- Carries water from a valve body to the lance of a hand-held washer gun, and holds the lance.
- Datum: the lance port's face; distances run back from it.
- Lance: male 1/4-18 NPT, tightened by spanner.
- Valve body: socket mouth at 66 mm; M14 x 1 tapped 13 mm deep, then an 11.0 mm sealing bore from 14.5 to 21 mm deep.
- Plastic case: front opening 16.7 mm across, from about 18 mm back; a hexagonal bed, 20.84 mm across flats, from 37 to 46 mm, open to the hollow case at both ends, which must stop the fitting turning whatever angle the thread ends at.
- Water: 345 bar, 520 bar in proof, 40 L/min, up to 150 °C.
- End thrust at the socket: 3.3 kN.
- Quantity: 50,000 a year.

Turning the part from 20.64 mm hexagon bar in C360 brass gives both sets of flats from the stock: 16 mm at the port for the spanner, and a second hexagon further back that fits the bed in the case. One piece also means no extra joint to leak.

The joint to the body has to seal at any angle, because the flats must line up with the bed. So the thread only holds, and an 8.5 x 1.5 O-ring on a 10.95 mm spigot seals. The spigot reaches 20 mm into the socket, which makes the fitting 86 mm long.

Hoop stress is highest at the relief behind the pipe thread, where the wall is 3.5 mm: 88 MPa at 345 bar and 132 MPa in proof. Behind the port the bore is 9 mm to a depth of 42 mm, then 6.7 mm to leave enough wall under the M14 thread and the O-ring groove.

The model, in CadQuery:

```python
"""Outlet fitting. One piece from the lance's port to the body; the port's face is z = 0."""

import cadquery as cq
from math import cos, pi, radians, sin, tan

NPT_14 = 13.62
NPT_PITCH = 1.411
NPT_TAPER = 1 / 16
NPT_THREAD = 10.5
NPT_DEEP = 13.5
NPT_HEIGHT, NPT_FLAT = 0.8 * NPT_PITCH, 0.05  # the full form, which seals on the thread
NPT_RUN, NPT_TURNS = NPT_THREAD + 0.8, 10  # the groove runs out in a relief
TUBE_BORE = 6.7
SPIGOT = 11
SPIGOT_LONG = 9
SPIGOT_GROOVE = (8.65, 1.5, 3.65)
MAKE_UP = 20
CROSS_Y = 89.5
OUTLET_FACE = 41.5
FIT = 0.05
OUTLET_HEX, OUTLET_HEX_LONG, OUTLET_Y, TAIL = 20.637, 16, -18, 16.5
OUTLET_THREAD = 14
OUTLET_WAY = 9
OUTLET_WAY_DEEP = 42
KEY_FROM = 19
KEY_TO = 28
OUTLET_LONG = CROSS_Y - OUTLET_FACE + MAKE_UP - OUTLET_Y


def section(*points):
    """Half a round piece, from (diameter, z) points."""
    return cq.Workplane("XZ").polyline([(d / 2, z) for d, z in points]).close()


def grooved(d, groove):
    root, start, end = groove
    return [(d, start), (root, start), (root, end), (d, end)]


def crowned(across_flats, z0, z1):
    """A hexagon's length, with chamfers at both ends."""
    return [(across_flats - 0.6, z0), (across_flats + 4, z0 + 1.8), (across_flats + 4, z1 - 1.8), (across_flats - 0.6, z1)]


def hex_piece(across_flats, outside, inside):
    """Hexagon bar, turned to an outside and an inside profile."""
    turned = section(*outside, *inside).revolve(360, (0, 0, 0), (0, 1, 0))
    return (
        cq.Workplane("XY", origin=(0, 0, outside[0][1]))
        .polygon(6, across_flats / cos(radians(30)))
        .extrude(outside[-1][1] - outside[0][1])
        .intersect(turned)
    )


def spigot_end(d):
    """From the tip, z = 0: the spigot, and the chamfer of the thread d behind it."""
    land = SPIGOT - FIT
    return [(land - 0.6, 0), (land, 0.5), *grooved(land, SPIGOT_GROOVE), (land, SPIGOT_LONG - (d - land) / 2), (d, SPIGOT_LONG)]


def port(d, bore):
    """A taper port in the face z = 0, bored to the thread's crests: mouth, taper, relief, and the floor round the water way."""
    crest, mouth = d - 2 * NPT_HEIGHT, -0.2 - NPT_HEIGHT
    return [(d + 0.4, 0), (crest + mouth * NPT_TAPER, mouth), (crest - NPT_THREAD * NPT_TAPER, -NPT_THREAD), (d, -NPT_THREAD), (d, -NPT_DEEP), (bore, -NPT_DEEP)]


def taper_turn(d, z, steps=48):
    """One turn of a taper thread's helix, from the diameter d at the height z."""
    rise = NPT_PITCH / (2 * pi)
    widen = rise * NPT_TAPER / 2
    angles = [2 * pi * i / steps for i in range(steps + 1)]
    points = [cq.Vector((d / 2 + widen * a) * cos(a), (d / 2 + widen * a) * sin(a), z + rise * a) for a in angles]
    tangents = [cq.Vector(widen, d / 2 + widen * a, rise) for a in (0, 2 * pi)]
    return cq.Edge.makeSpline(points, tangents=tangents, parameters=angles, scale=False)


def pipe_thread(d):
    """The 60 degree groove of a port, turn by turn from the relief out through the face."""
    deep, root = NPT_HEIGHT + NPT_FLAT / 2, d - NPT_RUN * NPT_TAPER
    flank = NPT_FLAT / 2 + deep * tan(radians(30))
    corners = [(root, -NPT_FLAT / 2), (root, NPT_FLAT / 2), (root - 2 * deep, flank), (root - 2 * deep, -flank)]
    grooves = [[(x + i * NPT_PITCH * NPT_TAPER, z + i * NPT_PITCH - NPT_RUN) for x, z in corners] for i in range(NPT_TURNS + 1)]
    turns = [[taper_turn(x, z) for x, z in groove] for groove in grooves[:-1]]
    flanks = [cq.Face.makeRuledSurface(turn[i - 1], turn[i]) for turn in turns for i in range(4)]
    ends = [cq.Face.makeFromWires(section(*groove).val()) for groove in (grooves[0], grooves[-1])]
    return cq.Solid.makeSolid(cq.Shell.makeShell([ends[0], *flanks, ends[1]]))


OUTLET_KEY, OUTLET_CROWN = crowned(OUTLET_HEX, OUTLET_Y - KEY_TO - 1, OUTLET_Y - KEY_FROM + 1), crowned(OUTLET_HEX, -OUTLET_HEX_LONG, 0)

outside = [*[(d, z - OUTLET_LONG) for d, z in spigot_end(OUTLET_THREAD)], (OUTLET_THREAD, OUTLET_KEY[0][1]), *OUTLET_KEY,
           (TAIL, OUTLET_KEY[-1][1]), (TAIL, -OUTLET_HEX_LONG), *OUTLET_CROWN]
inside = [*port(NPT_14, OUTLET_WAY), (OUTLET_WAY, -OUTLET_WAY_DEEP), (TUBE_BORE, -OUTLET_WAY_DEEP), (TUBE_BORE, -OUTLET_LONG)]

result = hex_piece(OUTLET_HEX, outside, inside).cut(cq.Workplane(obj=pipe_thread(NPT_14)))
```
